This is the fixed base of a small robot arm, and it houses the waist drive; we need 1000 a year. Heights are from the bench, on the waist axis. Four M8 bolts on a 135 mm square hold it down. A reducer's Ø110 flange sits at 128 mm, with a Ø72 pilot and six M5 on Ø98. The arm's skirt turns at 153.5 mm. The motor, 60 mm square, hangs from 86 down to 7 mm, 54 mm behind the axis; its plate's top is at 89 mm, with M5 screws 36 mm behind and 40 mm either side. A sheet box closes the back, on M4 spacers 60 mm behind the axis, 51 mm either side, at 20 and 96 mm. A bottom plate's top is at 5 mm, with four M4 screws at radius 68 mm, 45° and 105° either side of the front. Two cable anchors and an earth terminal, which needs bare metal, sit under M4 screws at 52 mm: the anchors 20 mm ahead of the axis and 52 right, and 22 behind and 46 left, the terminal 14 ahead and 56 left. A 3 mm pin, 49 mm ahead of the axis, clocks the reducer. A loose stop dog, 12 mm wide, slides at radius 65 mm on a floor at 131 mm, between 15 mm thick cushions that lie from 99° to 168° either side of the rear. A Ø12 pin in the arm pushes the dog; it turns at the same radius, right round and over the cushions, with its tip at 147 mm. A 5 mm gauge pin, 65 mm ahead of the axis, sets the arm's angle. Expect 90 Nm of tipping and 3.5 kN along the dog's path.

Tipping pulls each rear bolt with only 90 / 0.135 / 2 = 330 N, so room for the drive and sound casting set the shape. Sand-cast A356 suits a hollow body with a deck inside, made on one core. The walls are 5 mm, with 1.1° of draft, and the column narrows from Ø159 to Ø153.

The foot is 160 mm square and 7 mm thick, with bolt seats raised to 12 mm and a gusset toward each corner. The motor is too far back for a closed column, so the rear is open and ends in a flat face for the box. A 10 mm deck carries the reducer, and two posts under it take the motor plate.

The top ends at 152 mm, 1.5 mm under the skirt. The dog's groove is milled there, 12.6 mm wide and 21 deep. It leaves 3.2 mm of wall to the reducer's well and 5.2 mm to the outside. Most seats and faces carry 2 mm of stock and are milled from above and below.

CAD program (build123d, mm):

```python
"""Pedestal."""

import math
from collections import namedtuple
from functools import cache
from build123d import *

def polar(radius, angle, centre=(0, 0)):
    return centre[0] + radius * math.cos(math.radians(angle)), centre[1] + radius * math.sin(math.radians(angle))


def ring(pcd, count, first=0, centre=(0, 0)):
    return [polar(pcd / 2, first + 360 * k / count, centre) for k in range(count)]


def heading(a, b):
    return math.degrees(math.atan2(b[1] - a[1], b[0] - a[0]))


def on_x(x, spots):
    return [(x, y, z) for y, z in spots]


def on_z(z, spots):
    return [(x, y, z) for x, y in spots]


Cut = namedtuple("Cut", "kind spots up d depth")
BACK = (-1, 0, 0)
UP = (0, 0, 1)
DOWN = (0, 0, -1)
CENTRE = [(0, 0)]
PITCH = {2.5: 0.45, 3: 0.5, 4: 0.7, 5: 0.8, 6: 1.0, 8: 1.0}  # by thread diameter; no M8 is tapped here
CLEAR = {2.5: 2.9, 3: 3.4, 4: 4.5, 5: 5.5, 6: 6.6}
SINK_HEAD = 2.24  # ISO 10642 head, in screw diameters
LEAD_IN = 0.5
CLOCK_PIN = (3, 8)
STOP_PIN = 12
TRACK_W = STOP_PIN + 0.6
DRAFT = math.tan(math.radians(1.1))
STOCK = 2  # machining stock on the castings
ORIGIN_PIN = 5
Hollow = namedtuple("Hollow", "size flange_d body_d flange length flange_pilot body_pilot flange_pcd flange_screw body_pcd body_screw shaft bore bearing grams")
HOLLOW_25 = Hollow(25, 110, 86, 12, 25, 72, 56, 98, 5, 72, 4, 35, 29, (35, 44, 5), 1400)
FOOT, FOOT_T, FOOT_HOLES, FOOT_BOSS = 160, 7, 135, 12
PEDESTAL_R, PEDESTAL_H, PEDESTAL_WALL = 79.5, 152, 5  # the column tapers by its draft
NECK_X, NECK_HALF, NECK_TOP, NECK_OPENING = -60, 63, 138.5, 47
J1_OUTPUT = 153
DECK = J1_OUTPUT - HOLLOW_25.length
DECK_T, DECK_WELL = 10, HOLLOW_25.flange_d + 1
CORED_WELL = DECK_WELL - 2 * STOCK
J1_MOTOR_FACE = 86
J1_POSTS = [(-36, -40), (-36, 40)]
PLATE_T = 3
FLOOR_Z = 5
FLOOR_SCREWS = [polar(68, a) for a in (45, 105, -105, -45)]
DOG_R = 65
DOG_GROOVE = 21
DOG_HALF = 15
DOG_SWING = 84
DOG_BUFFER = 69
DOG_BUFFER_T = 15
DOG_FLOOR = PEDESTAL_H - DOG_GROOVE
PIN_LANE, CROWN_BOTTOM = DOG_FLOOR + DOG_BUFFER_T, DOG_FLOOR - 6
DOG_REACH = DOG_HALF + DOG_SWING
BASE_ANCHORS, BASE_ANCHOR_Z, EARTH_POST = [(20, -52), (-22, 46)], 52, (14, 56)
BOX_HALF = 59
BOX_SPACERS = [(y, z) for y in (-51, 51) for z in (20, 96)]
FOOT_SPOTS = [(x * FOOT_HOLES / 2, y * FOOT_HOLES / 2) for x in (-1, 1) for y in (-1, 1)]
PEDESTAL_CUTS = {
    "reducer deck": Cut("face", on_z(DECK, CENTRE), UP, DECK_WELL, PEDESTAL_H - DECK),
    "reducer seat": Cut("seat", on_z(DECK, CENTRE), UP, HOLLOW_25.flange_pilot, DECK_T + 0.5),
    "reducer threads": Cut("tap through", on_z(DECK, ring(HOLLOW_25.flange_pcd, 6, 30)), UP, HOLLOW_25.flange_screw, DECK_T),
    "reducer pin hole": Cut("ream", [(HOLLOW_25.flange_pcd / 2, 0, DECK)], UP, CLOCK_PIN[0], 4.5),
    "origin hole": Cut("ream", [(DOG_R, 0, PIN_LANE)], UP, ORIGIN_PIN, 6),
    "bolt seats": Cut("face", on_z(FOOT_BOSS, FOOT_SPOTS), UP, 16, 8),
    "bolt holes": Cut("drill", on_z(0, FOOT_SPOTS), DOWN, 9, FOOT_BOSS + 3),
    "locating holes": Cut("ream", on_z(0, [(x, -74) for x in (-48, 48)]), DOWN, 6, FOOT_T + 1),
    "floor pads": Cut("face", on_z(FLOOR_Z, FLOOR_SCREWS), DOWN, 12.5, FLOOR_Z + 0.5),
    "floor threads": Cut("tap", on_z(FLOOR_Z, FLOOR_SCREWS), DOWN, 4, 8),
    "motor posts": Cut("face", on_z(J1_MOTOR_FACE + PLATE_T, J1_POSTS), DOWN, 16, STOCK + 1),
    "motor plate threads": Cut("tap", on_z(J1_MOTOR_FACE + PLATE_T, J1_POSTS), DOWN, 5, 11),
    "anchor and earth pads": Cut("face", on_z(BASE_ANCHOR_Z, [*BASE_ANCHORS, EARTH_POST]), DOWN, 13, STOCK + 1),
    "anchor and earth threads": Cut("tap", on_z(BASE_ANCHOR_Z, [*BASE_ANCHORS, EARTH_POST]), DOWN, 4, 10),
    "spacer threads": Cut("tap through", on_x(NECK_X, BOX_SPACERS), BACK, 4, 11),
}


def block(x0, x1, y0, y1, z0, z1):
    return Solid.make_box(abs(x1 - x0), abs(y1 - y0), abs(z1 - z0), Plane((min(x0, x1), min(y0, y1), min(z0, z1))))


def rods_z(spots, d, z0, z1):
    return [Solid.make_cylinder(d / 2, abs(z1 - z0), Plane(at)) for at in on_z(min(z0, z1), spots)]


def remove(solids):
    add(solids, mode=Mode.SUBTRACT)


def chamfered(section):
    """A half section of corners (diameter, z) or (diameter, z, chamfer) as points (radius, z)."""
    corners = [Vector(c[0] / 2, c[1]) for c in section]
    points = []
    for k, corner in enumerate(corners):
        neighbours = (corners[k - 1], corners[(k + 1) % len(corners)])
        points += [corner + (n - corner).normalized() * section[k][2] for n in neighbours] if len(section[k]) > 2 else [corner]
    return [(p.X, p.Y) for p in points]


def turned(section):
    return Solid.revolve(Face(Wire.make_polygon([(r, 0, z) for r, z in chamfered(section)])), 360, Axis.Z)


def cut_section(cut):
    d, depth = cut.d, cut.depth
    if cut.kind == "face":
        return [(0, depth), (d, depth), (d, 0), (0, 0)]
    if cut.kind == "tap":
        core, end = d - PITCH[d], depth + 3 * PITCH[d]
        return [(0, 0), (d, 0), (d, -depth), (core, -depth), (core, -end), (0, -end)]
    if cut.kind == "ream":
        return [(0, 0), (d + 0.6, 0), (d, -0.3), (d, -depth), (d - 0.2, -depth), (d - 0.2, -depth - 0.7), (0, -depth - 0.7)]
    if cut.kind == "seat":
        return [(0, 0), (d + 2 * LEAD_IN, 0), (d, -LEAD_IN), (d, -depth), (0, -depth)]
    if cut.kind == "sink":
        return [(0, 0), (SINK_HEAD * d, 0), (CLEAR[d], (CLEAR[d] - SINK_HEAD * d) / 2), (CLEAR[d], -depth), (0, -depth)]
    return [(0, 0), (d, 0), (d, -depth), (0, -depth - 0.3 * d * (cut.kind == "blind drill"))]


def machine(cuts):
    """Takes a table of round features out of the part being built."""
    for cut in cuts.values():
        tool = turned(cut_section(cut))
        remove([Plane(at, z_dir=cut.up) * tool for at in cut.spots])


def track(radius, start, end, width=TRACK_W):
    """A curved slot with round ends, between two angles."""
    with BuildSketch() as sketch:
        SlotArc(Edge.make_three_point_arc(*[polar(radius, a) for a in (start, (start + end) / 2, end)]), width)
    return sketch.face()


def column(bottom):
    top = PEDESTAL_H + STOCK
    return turned([(0, bottom), *[(2 * (PEDESTAL_R - (z + STOCK) * DRAFT), z) for z in (bottom, top)], (0, top)])


@cache
def pedestal_skin():
    with BuildPart() as part:
        add(column(-STOCK))
        with BuildSketch(Plane.XY.offset(-STOCK)):
            RectangleRounded(FOOT, FOOT, 11)
        extrude(amount=FOOT_T + STOCK, taper=1.5)
        with BuildSketch(Plane.XY.offset(-STOCK)):
            with Locations((-43, 0)):
                Rectangle(46, 2 * NECK_HALF + 3)
        extrude(amount=NECK_TOP + STOCK, taper=1.1)
        with BuildPart():  # the four gussets
            with BuildSketch():
                Rectangle(141, 141)
            extrude(amount=31, taper=1.1)
            add(turned([(0, 0), (202, 0), (156, 31), (0, 31)]), mode=Mode.INTERSECT)
        with Locations(*on_z(0, FOOT_SPOTS)):
            Cone(11, 9.5, FOOT_BOSS + 1.6, align=(Align.CENTER, Align.CENTER, Align.MIN))
        with BuildSketch(Plane.XY.offset(-STOCK)):  # datum pads beside the bolts
            with PolarLocations(FOOT / 2 - 2, 4), GridLocations(0, FOOT_HOLES - 8, 1, 2):
                Rectangle(9, 12)
        extrude(amount=FOOT_BOSS + STOCK - 1, taper=1.5)
    return part.part


@cache
def pedestal_rooms():
    """The hollow under the deck with the rear opening, and the reducer's well."""
    with BuildPart() as part:
        inside = 2 * (PEDESTAL_R - PEDESTAL_WALL)
        add(block(-90, NECK_X, -BOX_HALF - 0.7, BOX_HALF + 0.7, -STOCK, NECK_TOP))
        add(block(-90, NECK_X, -70, 70, FOOT_BOSS + 2, NECK_TOP))
        remove(column(CROWN_BOTTOM))
        add(turned([(0, -STOCK), (inside, -STOCK), (inside - 2 * CROWN_BOTTOM * DRAFT, CROWN_BOTTOM, 3), (0, CROWN_BOTTOM)]))
        add(block(NECK_X, -55.5, -NECK_OPENING, NECK_OPENING, -STOCK, CROWN_BOTTOM - 4))
        remove(turned([(0, DECK - DECK_T), (DECK_WELL + 2, DECK - DECK_T), (DECK_WELL + 14, CROWN_BOTTOM), (0, CROWN_BOTTOM)]))
        add(rods_z(CENTRE, HOLLOW_25.flange_pilot - 2 * STOCK, DECK - DECK_T, DECK + STOCK) + rods_z(CENTRE, CORED_WELL, DECK + STOCK, PEDESTAL_H + STOCK))
        remove(rods_z(J1_POSTS, 14, J1_MOTOR_FACE + PLATE_T - STOCK, DECK))
        remove(rods_z(FLOOR_SCREWS, 12, FLOOR_Z - STOCK, 19))
        remove([Rot(0, 0, heading((0, 0), at)) * block(68, 76, -5, 5, FLOOR_Z + 1, 17) for at in FLOOR_SCREWS])
        remove(rods_z([*BASE_ANCHORS, EARTH_POST], 12, BASE_ANCHOR_Z - STOCK, BASE_ANCHOR_Z + 16))
        remove([block(x - 3, x + 3, y, math.copysign(math.sqrt(75.5 ** 2 - x ** 2), y), BASE_ANCHOR_Z + 2, BASE_ANCHOR_Z + 15) for x, y in (*BASE_ANCHORS, EARTH_POST)])
    return part.part


def dog_groove():
    return Pos(0, 0, PEDESTAL_H) * track(DOG_R, 180 - DOG_REACH - DOG_BUFFER, 180 + DOG_REACH + DOG_BUFFER)


def turned_piece(section, cuts=None):
    with BuildPart() as part:
        with BuildSketch(Plane.XZ):
            Polygon(*chamfered(section), align=None)
        revolve(axis=Axis.Z)
        machine(cuts or {})
    return part.part


def make_ring(bore, d, height):
    return turned_piece([(bore, 0), (d, 0), (d, height), (bore, height)])


with BuildPart() as part:
    add(pedestal_skin())
    remove(pedestal_rooms())
    add(block(-100, 100, -100, 100, 0, PEDESTAL_H), mode=Mode.INTERSECT)
    extrude(dog_groove(), amount=DOG_GROOVE, dir=DOWN, mode=Mode.SUBTRACT)
    remove(Pos(0, 0, PIN_LANE) * make_ring(2 * DOG_R - TRACK_W, 2 * DOG_R + TRACK_W, PEDESTAL_H - PIN_LANE))
    machine(PEDESTAL_CUTS)

result = part.part
```
